- Hangs a floodlight and two spot lamps under a drone's front arm.
- Datum: the arm's axis midway between two upper clamp halves; x outward, z up.
- The arm is a level tube, 20 mm across. The clamp halves lie over it at x ±10 mm, each 8 mm long, with M3 bolts at y ±13 mm. Their split faces are 0.3 mm above the axis.
- The floodlight hangs on two flat struts with inner faces 13 mm apart. Their M3 bolts run along y at x 17.6, z -31.6 mm and at x -0.4, z -19.0 mm.
- The floodlight weighs 0.2 kg, with its middle 206 mm out.
- The spot lamps shine down at x -27, y ±17 mm. Each has a head 22 mm across, an 8 mm threaded stem 9 mm long and a nut 4 mm high.
- Vibration, outdoors, dry.
- 25 a year.

Tube seat, sloping lug and two lamp ears lie in three different planes. Milling that from solid takes several set-ups for 25 pieces a year, so it is sintered in PA12.

The body is the lower half of both clamps in one, 28 x 35 mm. It stops 0.3 mm below the axis, so the bolts grip the tube before the faces meet.

The lug is 13 mm wide and fills the space between the struts, so tightening their bolts does not bend them. The floodlight's moment about these bolts is 0.2 x 9.81 x 0.197 = 0.39 N m; over their 22 mm spacing that is 18 N each, light work for nylon this thick. The lug stays narrow enough to leave room for nuts on the clamp bolts beside it.

Two ears, 3 mm thick, reach inward with 8.5 mm holes for the spot lamps. A 9 mm stem leaves 6 mm above them for the nut.

The part in OpenSCAD (millimetres):

```openscad
// Lamp saddle. The lower half of the lamp's two clamps, with a lug for the struts and an ear for each spot lamp.

$fn = 96;
eps = 0.01;

ARM_D = 20;
CLAMP_W = 33;
CLAMP_H = 12;
CLAMP_T = 8;
CLAMP_GAP = 0.6;
CLAMP_BOLTS = 26;
M3_CLEAR = 3.4;
LAMP_CLAMP_R = 474;
PIVOT_R = 585;
PIVOT_Z = -97;
SADDLE_CLAMPS = [LAMP_CLAMP_R - 10, LAMP_CLAMP_R + 10];
STRUT_ANGLE = 35;
STRUT_HOLES = [114, 136];
LUG_W = 12;
FRICTION_T = 0.5;
STRUT_GAP = LUG_W + 2 * FRICTION_T;
SPOT_R = 447;
SPOT_Y = 17;
SPOT_STEM_D = 8;
SPOT_EAR_T = 3;

function polar(radius, angle) = radius * [cos(angle), sin(angle)];

function unit(v) = v / norm(v);

// Centre of the fillet of radius r in corner p, between the edges to a and b
function fillet_centre(a, p, b, r) =
    let (u = unit(a - p), v = unit(b - p))
    p + r * (u + v) / abs(cross(u, v));

STRUT_BOLTS = [for (reach = STRUT_HOLES) polar(reach, 180 - STRUT_ANGLE)];

holes = [for (p = STRUT_BOLTS) p + [PIVOT_R - LAMP_CLAMP_R, PIVOT_Z]];
stations = [for (r = SADDLE_CLAMPS) r - LAMP_CLAMP_R];
ear = SPOT_R - LAMP_CLAMP_R;
end = stations[1] + CLAMP_T / 2;

module clamp_block() {
    translate([0, 0, -CLAMP_H])
        linear_extrude(CLAMP_H - CLAMP_GAP / 2)
            offset(r = 1.5)
                square([2 * end - 3, CLAMP_W + 2 - 3], center = true);
}

module spot_ears() {
    translate([0, 0, -CLAMP_H])
        linear_extrude(SPOT_EAR_T)
            for (side = [-1, 1])
                translate([0, side * SPOT_Y])
                    difference() {
                        hull()
                            for (x = [ear, stations[0]])
                                translate([x, 0]) circle(d = 18);
                        translate([ear, 0]) circle(SPOT_STEM_D / 2 + 0.25);
                    }
}

module lug_profile() {
    left = [-end, -15];
    bottom = holes[0] + [-1, -10];
    tip = holes[0] + [10, -2];
    right = [end, -CLAMP_H];

    difference() {
        union() {
            translate([-end, -CLAMP_H]) square([2 * end, CLAMP_H - 8]);
            hull() {
                polygon([[-end, -CLAMP_H], left, right]);
                translate(fillet_centre(left, bottom, tip, 6)) circle(6);
                translate(fillet_centre(bottom, tip, right, 6)) circle(6);
            }
        }
        for (p = holes)
            translate(p) circle(d = M3_CLEAR);
    }
}

difference() {
    union() {
        clamp_block();
        spot_ears();
        rotate([90, 0, 0])
            linear_extrude(STRUT_GAP, center = true)
                lug_profile();
    }
    rotate([0, 90, 0])
        cylinder(d = ARM_D, h = 100, center = true);
    for (x = stations, side = [-1, 1])
        translate([x, side * CLAMP_BOLTS / 2, -CLAMP_H - eps])
            cylinder(d = M3_CLEAR, h = CLAMP_H + 2 * eps);
}
```
